Each half of a pool robot's roller brush turns on its own shaft; 600 are needed a year. Distances are from the robot's middle plane, outward.

Two wet plastic bushes for an 8 mm shaft sit at 6 to 11.5 and 124.5 to 130. Between them come a brush segment from 12 to 102 and a toothed pulley, whose set screw stands at 106.25. Outside the second bush a domed end segment starts at 130.5; its 8 mm bore is blind and ends at 186. The segments' set screws stand at 24 and 142.5. All set screws are M4, and the parts must come off again in the workshop.

The other half turns independently, so don't cross the middle. The shaft carries 0.67 N m, a belt pull of about 130 N at 117, and up to 60 N on the end segment at 167 when the robot stands on land. Chlorinated water, with sand.

Bushes, pulley and brushes all take 8 mm, so the shaft is one plain diameter. It is turned in 316 for the chlorinated water and passivated.

Bending is highest from the outer bush to the pulley. The end segment's 60 N acts 40 mm outside the bush: 2.4 N m on 50 mm³, or 48 MPa. At the pulley, where the belt pulls across it, the stress is about 50 MPa. The drive torque adds only 7 MPa of shear, so nothing thicker is needed.

It runs from 1 to 185 mm. That keeps it off the middle plane and 1 mm short of the end segment's blind bore, while 54 mm of it still support that segment.

At each set screw a flat 6 mm long and 0.5 mm deep is milled. The screw gets a face to drive against, and the burr it raises stays below the diameter, so the parts slide off for repair. All three flats face the same way and are cut in one clamping. Chamfers of 0.8 mm lead the shaft into its bushes.

CAD program (CadQuery, mm):

```python
"""Brush shaft."""

import cadquery as cq

LEAD_IN = 0.8  # chamfer on shaft ends
TUFT_PITCH = 6
LONG_Y = 12
SHORT_Y = 130.5
BRUSH_SHAFT_D, BRUSH_SHAFT_Y, FLAT_W, FLAT_DEEP = 8, (1, 185), 6, 0.5  # one shaft a side; every set screw bears on a flat
PULLEY_Y = 103
PULLEY_SCREW = 3.25
BRUSH_SCREWS_Y = [y + 2 * TUFT_PITCH for y in (LONG_Y, SHORT_Y)]
PULLEY_SCREW_Y = PULLEY_Y + PULLEY_SCREW

shaft = (
    cq.Workplane("XY", origin=(0, 0, BRUSH_SHAFT_Y[0]))
    .circle(BRUSH_SHAFT_D / 2)
    .extrude(BRUSH_SHAFT_Y[1] - BRUSH_SHAFT_Y[0])
    .edges("%CIRCLE")
    .chamfer(LEAD_IN)
)
flats = (
    cq.Workplane("XY")
    .pushPoints([(BRUSH_SHAFT_D - FLAT_DEEP, 0, y) for y in (*BRUSH_SCREWS_Y, PULLEY_SCREW_Y)])
    .box(BRUSH_SHAFT_D, BRUSH_SHAFT_D, FLAT_W)
)

result = shaft.cut(flats)
```
